Where four wires enter a sealed car connector, one part must seal them all, and crimped terminals of 1.0 x 1.65 mm are pushed through it first. The wires are 1.15 to 1.35 mm across and lie in a row at 1.8 mm pitch, centred in a pocket of 8 x 3.1 mm with R1 corners; a boss closes the pocket 3.4 mm from its floor. The seal must hold 0.5 bar at -40 to 125 °C, and the yearly need is 2,000,000.

The terminals are larger than any bore that can seal on their wires, so the material must stretch and recover: liquid silicone, moulded round four profiled pins and stripped off them.

Each hole is 1.4 mm wide with two lips of 0.9 mm bore, which grip the thinnest wire by 0.25 mm on diameter. The mouths open to 1.5 mm and lead terminals in. Between neighbouring mouths 0.3 mm of rubber remains.

The body is 0.15 mm smaller than the pocket all round. Two outer lips, 0.35 mm high, are therefore pressed about 0.2 mm by the pocket's wall, and the space beside them takes displaced rubber. At 2.6 mm long, the grommet leaves 0.8 mm before the boss, because wires and heat make it grow. A part that filled the pocket would have nowhere to go.

The model, in FreeCAD:

```python
"""Grommet."""

import math

import FreeCAD as App
import Part
from FreeCAD import Vector

WAYS, PITCH = 4, 1.8
EDGE = 0.2
WIRE_WAY = 1.5
POCKET = (8, 3.1, 1)
GROMMET_L, GROMMET_GAP, GROMMET_LIP, GROMMET_PITCH, GROMMET_HOLE = 2.6, 0.15, (0.35, 0.9, 0.3), 1.2, 1.4
INNER_LIP = (0.25, 0.9, 0.3)  # grips a wire of 1.15 to 1.35
ROW = [(i - (WAYS - 1) / 2) * PITCH for i in range(WAYS)]
ORIGIN, X_AXIS = Vector(0, 0, 0), Vector(1, 0, 0)


def both(width, middle=0):
    return middle - width / 2, middle + width / 2


def outline(points, crest, radius):
    """A polygon, rounded at the corners that lie at the crest."""
    points = [Vector(x, y, 0) for x, y in points]
    corners = []
    for i, point in enumerate(points):
        if abs(point.y - crest) > 1e-6:
            corners.append((point,))
            continue
        back = (points[i - 1] - point).normalize()
        ahead = (points[(i + 1) % len(points)] - point).normalize()
        half = back.getAngle(ahead) / 2
        reach = radius / math.tan(half)
        middle = point + (back + ahead).normalize() * (radius / math.sin(half) - radius)
        corners.append((point + back * reach, middle, point + ahead * reach))

    edges = []
    for before, corner in zip(corners[-1:] + corners[:-1], corners):
        edges.append(Part.LineSegment(before[-1], corner[0]).toShape())
        if len(corner) == 3:
            edges.append(Part.Arc(*corner).toShape())
    return Part.Face(Part.Wire(edges))


def lips(base, way, lip, pitch, length):
    """Two lips on a face of that length, as (along, out) points."""
    high, foot, crest = lip
    tip = base + way * high
    return [
        point
        for x in both(pitch, length / 2)
        for point in ((x - foot / 2, base), (x - crest / 2, tip), (x + crest / 2, tip), (x + foot / 2, base))
    ]


def band(size, section):
    """A section (along, out) carried round an oval, as four sides and four corners."""
    width, height, r = size
    y, z = width / 2 - r, height / 2 - r
    section = section.rotated(ORIGIN, X_AXIS, 90).translated(Vector(0, 0, r))
    corner = section.revolve(ORIGIN, X_AXIS, 90)
    pieces = []
    for centre, angle, run in (
        (Vector(0, -y, z), 0, 2 * y),
        (Vector(0, y, z), -90, 2 * z),
        (Vector(0, y, -z), -180, 2 * y),
        (Vector(0, -y, -z), -270, 2 * z),
    ):
        side = section.extrude(Vector(0, run, 0))
        pieces += [piece.rotated(ORIGIN, X_AXIS, angle).translated(centre) for piece in (side, corner)]
    return pieces


body, mouth = (POCKET[0] - 2 * GROMMET_GAP, POCKET[1] - 2 * GROMMET_GAP, POCKET[2] - GROMMET_GAP), WIRE_WAY / 2

outer = outline(
    [(0, -EDGE), (0, 0), *lips(0, 1, GROMMET_LIP, GROMMET_PITCH, GROMMET_L), (GROMMET_L, 0), (GROMMET_L, -EDGE)],
    GROMMET_LIP[0],
    GROMMET_LIP[2] / 2.5,
)
inner = outline(
    [
        (0, 0),
        (0, mouth),
        *lips(GROMMET_HOLE / 2, -1, INNER_LIP, GROMMET_PITCH, GROMMET_L)[1:-1],
        (GROMMET_L, mouth),
        (GROMMET_L, 0),
    ],
    GROMMET_HOLE / 2 - INNER_LIP[0],
    INNER_LIP[2] / 2.5,
)

grommet = Part.makeBox(GROMMET_L, body[0], body[1], Vector(0, -body[0] / 2, -body[1] / 2))
long_edges = [edge for edge in grommet.Edges if abs(edge.tangentAt(edge.FirstParameter).x) > 0.99]
grommet = grommet.makeFillet(body[2], long_edges)
grommet = grommet.multiFuse(band(body, outer)).removeSplitter()

bore = inner.revolve(ORIGIN, X_AXIS, 360)
for y in ROW:
    grommet = grommet.cut(bore.translated(Vector(0, y, 0)))

result = grommet
Part.show(result)
```
